To keep a robot's hand pointing straight ahead, a belt runs to its wrist from a small pulley at the elbow. That pulley is locked to an upright post, and the arm's upper link turns round it. Heights are from the post's shoulder.

- Post: diameter 20 above a shoulder of 24. A 6 x 6 x 14 mm key stands out to 12.5 mm from the axis. An undercut from 21 to 23 leads to an M20 x 1 thread, for a nut with a 28 mm face.
- Belt: 5 mm round-tooth pitch, 15 wide, from 6 to 21 mm up. The ratio calls for 32 teeth, with one gap in line with the key.
- The link's floor turns 2 mm below the shoulder.
- Allow for a belt pull of 785 N, which makes 20 N m.
- The pulley must not work loose when the torque reverses.
- One per robot, 120 a year.

Torque that changes direction would soon work a set screw loose. This pulley is therefore keyed and clamped between the post's shoulder and the nut. It is 22 mm long, so its top ends within the undercut and the nut tightens on the pulley, not on the end of its thread.

I turn it from 6061 bar, with bore and tooth tips in one chucking so that the belt runs true. Then the grooves are milled, the keyway is broached, and the part is anodised.

The key presses with 20 N m / 0.01 m = 2,000 N. On 8 mm of straight flank and 2.5 mm of depth that is 100 MPa, well below the 275 MPa or so at which 6061-T6 yields. The keyway lies under a tooth gap, which sets the belt's phase.

A hub 5 mm high and 36 mm across lifts the 17 mm toothed face to the belt. Under the teeth, a flange of 56 mm keeps the belt from sliding down.

The part in CadQuery (millimetres):

```python
"""Fixed pulley. z = 0 is the underside of the teeth, 5 mm above the post's shoulder."""

import math
import cadquery as cq

BELT_PITCH = 5
BELT_LAND = 0.57
GROOVE_W, GROOVE_DEPTH, PULLEY_FACE = 3.2, 2.2, 17
PULLEY_FLANGE, FLANGE_OVER = 1.5, 3  # the post stands upright, so a flange under the teeth keeps the belt up
SMALL_TEETH = 32
POST_SEAT_D = 20
POST_KEY = (6, 14)
POST_KEYWAY = 12.8
FIXED_HUB = (36, 5)


def pitch_radius(teeth):
    return teeth * BELT_PITCH / (2 * math.pi)


def flange_radius(teeth):
    return round(pitch_radius(teeth)) + FLANGE_OVER


def toothed(teeth, height):
    """A pulley's toothed body, with a groove on the x axis."""
    tip = pitch_radius(teeth) - BELT_LAND
    grooves = (
        cq.Workplane("XY")
        .polarArray(tip, 0, 360, teeth)
        .slot2D(2 * GROOVE_DEPTH, GROOVE_W)
        .extrude(height)
    )
    return cq.Workplane("XY").circle(tip).extrude(height).cut(grooves)


flange = cq.Workplane("XY").circle(flange_radius(SMALL_TEETH)).extrude(-PULLEY_FLANGE)
hub = cq.Workplane("XY").circle(FIXED_HUB[0] / 2).extrude(-FIXED_HUB[1])
bottom = cq.Workplane("XY", origin=(0, 0, -FIXED_HUB[1]))
bore = bottom.circle(POST_SEAT_D / 2).extrude(PULLEY_FACE + FIXED_HUB[1])
keyway = bottom.box(
    POST_KEYWAY, POST_KEY[0], PULLEY_FACE + FIXED_HUB[1], centered=(False, True, False)
)  # keyway to DIN 6885

pulley = toothed(SMALL_TEETH, PULLEY_FACE).union(flange).union(hub).cut(bore).cut(keyway)

result = pulley
```
